Two plastic road wheels of an underwater track run as a pair, one on each side of the guide horns. They need a common axle that turns with them.

- Bearings: two flanged plastic bushes, 16.5 long with a 20 mm bore, wetted by the water. Their flange faces are 55 apart.
- Wheels: 18 mm bore, 32 thick at the bore and 35 at the rim. Their inner faces must stay 56 apart.
- Each wheel must be replaceable from its outer side.
- Load: up to 2150 N on one wheel, at the middle of its rim.
- It stands in silt and salt water, and outdoors in frost.

Because the axle turns, the wear falls on two plain bushes in the arm, and the wheels need no bearings of their own. Water is the lubricant, so the axle is 316 and unpainted.

The middle, 56 long, is 19.85 mm: 0.15 of play in the bushes, and 0.5 mm of float at each flange. Each end steps down to 18.1, a press fit in the wheel's 18 mm bore. The step is a shoulder that fixes the wheels' spacing.

The seats are 31.7 long, 0.3 less than the wheel. The end washer therefore clamps plastic, not the axle's end. An M8 thread, 17 deep, takes the screw.

Bending at the shoulder is 2150 N × 17.5 mm = 38 N m, or 65 MPa on the seat. It peaks under the bush, at about 75 MPa on 19.85 mm.

It is turned from bar. One end is faced and tapped, then turned on a centre, and the other end follows.

The model, in CadQuery:

```python
"""Wheel axle."""

import cadquery as cq

SIDES = (-1, 1)
WHEEL_W = 35
WHEEL_DISH = (132, 3)
WHEEL_GAP = 56
AXLE = 20
AXLE_END = 18
BUSH_PLAY = 0.15
NIP = 0.1
LEAD_IN = 0.5
THREAD_PITCH = {3: 0.5, 4: 0.7, 5: 0.8, 6: 1, 8: 1.25, 10: 1.5, 20: 1.5}  # M20 is fine
THREAD_DEPTH = {"spring post": 13, "wheel axle": 17, "stud": 48, "stop": 28, "drive shaft": 23, "tie rod": 10.5, "brake": 12, "earth": 8, "board": 7, "pot": 16}


def tapped(d, depth, z, way, beyond=3):
    """Blind tapped hole that enters at z and runs up (1) or down (-1): the thread, some pitches of core hole beyond it, the drill's point."""
    core, drilled = (d - THREAD_PITCH[d]) / 2, depth + beyond * THREAD_PITCH[d]
    return (
        cq.Workplane("XZ", origin=(0, 0, z))
        .polyline([(0, 0), (d / 2, 0), (d / 2, way * depth), (core, way * depth), (core, way * drilled), (0, way * (drilled + 0.6 * core))])
        .close()
        .revolve(360, (0, 0), (0, 1))
    )


WHEEL_WEB = WHEEL_W - WHEEL_DISH[1]

end = WHEEL_GAP / 2 + WHEEL_WEB - 0.3
part = (
    cq.Workplane("XY")
    .circle((AXLE_END + NIP) / 2)
    .extrude(end, both=True)
    .faces("<Z or >Z")
    .edges()
    .chamfer(LEAD_IN)
    .union(cq.Workplane("XY").circle((AXLE - BUSH_PLAY) / 2).extrude(WHEEL_GAP / 2, both=True))
)
for way in SIDES:
    part = part.cut(tapped(8, THREAD_DEPTH["wheel axle"], way * end, -way))

result = part
```
